The three phases of a servo motor's winding meet at a star point, which needs one connector per motor, 6,000 a year. It joins three upright, stripped wire ends of 0.5 mm that stand at radius 20 from the motor's axis, 30° apart, each carrying 2.54 A continuously and 13 A briefly. It lies flat in a 0.3 deep nest of a plastic ring and is potted after soldering; the nearest other conductor passes at about radius 22.5, and the ring's inner rim ends near radius 18.6.

All three wires stand on one radius, so the connector is a flat arc of radius 20 with three eyes. It stays on its own circle, clear of the rim inside it and of the conductor outside.

No stretch of it carries more than one phase's current, because the three currents add up to nothing and the middle wire takes the difference. A section of 1.1 × 0.46 = 0.51 mm² is therefore ample, at about 5 A/mm².

The eyes are 1.9 across with 0.9 holes. That gives 0.2 of solder round each wire and takes up small errors in where the three wires stand. At 0.46 the copper is thicker than the nest is deep, so its top stays proud and easy to reach with the iron.

It is pierced and blanked from copper strip, tumbled to take off the burr, and tinned.

The part in CadQuery (millimetres):

```python
"""Star link."""

import math
import cadquery as cq

TEETH = 12
PITCH = 360 / TEETH
TAIL_ANGLE = 9
TAIL_IN_R = 20
LINK_T = 0.46
LINK_W = 1.1
LINK_EYE_D = 1.9
LINK_HOLE_D = 0.9


def polar(radius, degrees):
    return radius * math.cos(math.radians(degrees)), radius * math.sin(math.radians(degrees))


STAR_ANGLES = [TAIL_ANGLE + k * PITCH for k in range(3)]
STAR_EYES = [polar(TAIL_IN_R, angle) for angle in STAR_ANGLES]


def make_star_link():
    inner = [polar(TAIL_IN_R - LINK_W / 2, angle) for angle in STAR_ANGLES]
    outer = [polar(TAIL_IN_R + LINK_W / 2, angle) for angle in STAR_ANGLES]
    band = (
        cq.Workplane("XY")
        .moveTo(*inner[0])
        .threePointArc(inner[1], inner[2])
        .lineTo(*outer[2])
        .threePointArc(outer[1], outer[0])
        .close()
        .extrude(LINK_T)
    )
    eyes = cq.Workplane("XY").pushPoints(STAR_EYES).circle(LINK_EYE_D / 2).extrude(LINK_T)
    holes = cq.Workplane("XY").pushPoints(STAR_EYES).circle(LINK_HOLE_D / 2).extrude(LINK_T)
    return band.union(eyes).cut(holes)


result = make_star_link()
```
